Mains-fed copper wire must be kept off the steel in each slot of a motor's armature. Measured from the shaft's axis, the slot runs from 14 mm, where it is 4.4 mm wide, to 23.7 mm, where it is 9.5 mm wide, with corners of 1.2 mm radius; it opens outward by a mouth 2.2 mm wide. The stack is 55 mm long, with an insulating plate of 2 mm on each end. After winding, a strip 6.2 mm wide and 0.5 mm thick is pushed in lengthwise to close the slot, and everything is varnished and baked. The armature has 12 slots and 2,000 are built a year: 24,000 pieces.

What I need is thin, tough and heat-proof, since every tenth of a millimetre costs copper. Aramid paper of 0.25 mm takes about 7 of the slot's 66 mm²; twice the thickness would take about a fifth.

Each piece is cut flat and folded to the slot, with the slot's own 1.2 mm radius at the four bends, so it lies against the steel. Both edges turn in under the tooth tips and end level with the mouth. These lips cover the last bare steel near the wires, and the closing strip goes in beneath them and holds them out.

The length is 59 mm, which brings the ends flush with the outer faces of the end plates. The wires therefore never pass over a bare edge of the stack.

The model, in build123d:

```python
"""Slot liner."""

from build123d import *

STACK_H = 55
SLOT_FOOT, SLOT_TOP, SLOT_R, SLOT_MOUTH = (14, 2.2), (23.7, 4.75), 1.2, 2.2  # foot and top: radius, half width
SLOT_LINER_T = 0.25
END_PLATE_T = 2
LINER_L = STACK_H + 2 * END_PLATE_T


def rounded(r, *corners):
    return [(*corner, r) for corner in corners]


def slot_corners():
    """Anticlockwise round the armature's slot on +x."""
    (foot, narrow), (top, wide) = SLOT_FOOT, SLOT_TOP
    return rounded(SLOT_R, (top, wide), (foot, narrow), (foot, -narrow), (top, -wide))


def slot_liner_corners():
    return (SLOT_TOP[0], SLOT_MOUTH / 2), *slot_corners(), (SLOT_TOP[0], -SLOT_MOUTH / 2)


corners = slot_liner_corners()
thickness = SLOT_LINER_T

with BuildPart() as paper:
    with BuildSketch():
        with BuildLine():
            FilletPolyline(*(corner[:2] for corner in corners), radius=[corner[2] for corner in corners[1:-1]])
            offset(amount=thickness, side=Side.LEFT)
        make_face()
    extrude(amount=LINER_L / 2, both=True)

result = paper.part
```
